Protects the upright controller board of an outdoor ball launcher from drips and felt falling from the feeder above. 3,000 a year.

Datum: centre of the board's front face; x across, z up, forward away from the board; mm.

- Board: 190 × 92 × 1.6, parts on its front.
- Four M3 standoffs at x ±56, z ±40 end 20 forward.
- Leads plug into the top edge between x −29 and 23, and must be reachable by hand from above and behind. Other leads leave at both sides.
- Two stub aerials on M6 studs stand upright at x ±86, 8 forward, above the board. They need metal beneath them and free air around them.
- Two cable clamps with M4 screws sit at x ±108, 36 forward, 48 below centre. They anchor cables that flex whenever the machine aims.

Three jobs fit one Z-shaped sheet: cover, aerial base and cable anchor. I laser-cut it from 1.52 mm 5052 aluminium, which bends well and stays light on its small standoffs, and powder-coat it.

The front face is as wide as the board. At the top, two 21 mm lips turn back over the board and reach past its rear face, so drips there land on metal. Between them 68 mm stay open, which leaves the top plugs within reach. Left bare, this gap would let drips and felt fall on the plugs and the board, so I roof it with a flap of 1.5 mm rubber, 88 × 26 mm, laid over it from the lips' rear edges to 2 mm ahead of the front face. Hook-and-loop tape holds 10 mm of it on each lip, and slits from its rear edge let the leads through. It goes on once they are plugged in, and peels off forward to free the plugs. Each lip has a 6.4 mm hole for an aerial and serves as its ground plane, with the aerial outside the cover. Powder would insulate the two from each other, so a 12 mm circle round each hole must be masked on the lip's underside, where the aerial's nut needs bare metal.

At the bottom a shelf turns forward. It widens to 260 mm, beyond the board's ends, to bring the clamps out to the moving cables. Pressed-in M4 nuts hold their screws, since 1.52 mm of aluminium is too thin for a durable thread.

The model, in CadQuery:

```python
"""Board shield. Keeps drips and felt off the board. Its lips are the aerials' ground planes, and its shelf carries the clamps of the moving cables.

Here y is up and z forward. The origin lies on the cover's rear face, 20 mm ahead of the brief's datum.
"""

import math
import cadquery as cq

THIN = 1.52
THIN_R = 1.6
CLEAR = {3: 3.4, 4: 4.5, 5: 5.5, 6: 6.6, 8: 9}
CLINCH = {3: (4.2, 6.3, 1.5), 4: (5.4, 7.9, 2), 5: (6.4, 8.7, 2), 6: (8.7, 11, 4)}  # hole, body, height
POST_X = 56
BOARD = (190, 92)
BOARD_HOLES = (2 * POST_X, 80)
CLAMP_X = 122
CLAMP_REACH = 14
SHELF_CLAMP = 13
SHIELD_LIP = 21
LIP_GAP = 68  # open for the top plugs; a rubber flap of 88 x 26 x 1.5 roofs it, which is not drawn
AERIAL_X = 86
AERIAL_HOLE = 6.4


def pair(x, *rest):
    return [(x, *rest), (-x, *rest)]


def bend(start, long, way):
    """A quarter bend along x about an axis from start: from the top to +y (way 1) or from the bottom to -y (way -1)."""
    inner, outer = way * THIN_R, way * (THIN_R + THIN)
    k = math.sqrt(0.5)
    return (
        cq.Workplane("YZ", origin=start)
        .moveTo(0, inner)
        .lineTo(0, outer)
        .threePointArc((k * outer, k * outer), (outer, 0))
        .lineTo(inner, 0)
        .threePointArc((k * inner, k * inner), (0, inner))
        .close()
        .extrude(long)
    )


x, y = BOARD[0] / 2, BOARD[1] / 2 + 3

# sheet, with a shallow notch between the lips
notch = (
    cq.Workplane("XY")
    .moveTo(0, y)
    .rect(LIP_GAP, 4)
    .extrude(THIN)
    .edges("|Z")
    .edges("<Y")
    .fillet(1)
)
sheet = (
    cq.Workplane("XY")
    .moveTo(0, 1.5)
    .rect(2 * x, 2 * y - 3)
    .rarray(*BOARD_HOLES, 2, 2)
    .circle(CLEAR[3] / 2)
    .extrude(THIN)
    .cut(notch)
)

# lips, folded back along the top edge
lip_wide = x - LIP_GAP / 2
lip = (
    cq.Workplane("XZ", origin=(0, y + THIN_R + THIN, -THIN_R))
    .moveTo((x + LIP_GAP / 2) / 2, -SHIELD_LIP / 2)
    .rect(lip_wide, SHIELD_LIP)
    .pushPoints([(AERIAL_X, -SHIELD_LIP / 2)])
    .circle(AERIAL_HOLE / 2)
    .extrude(THIN)
    .edges("|Y")
    .edges("<Z")
    .fillet(3)
    .union(bend((LIP_GAP / 2, y, -THIN_R), lip_wide, 1))
)

# shelf, folded forward along the bottom edge
right = [(x, 0), (x, 3), (CLAMP_X + 8, 3), (CLAMP_X + 8, 2 * SHELF_CLAMP - 3)]
shelf = (
    cq.Workplane("XZ", origin=(0, 3 - y - THIN_R, THIN + THIN_R))
    .polyline(right + [(-a, b) for a, b in right[::-1]])
    .close()
    .pushPoints(pair(CLAMP_X - CLAMP_REACH, SHELF_CLAMP))
    .circle(CLINCH[4][0] / 2)
    .extrude(THIN)
    .edges("|Y")
    .edges("<X or >X")
    .fillet(3)
    .union(bend((-x, 3 - y, THIN + THIN_R), 2 * x, -1))
)

result = sheet.union(lip).union(lip.mirror("YZ")).union(shelf)
```
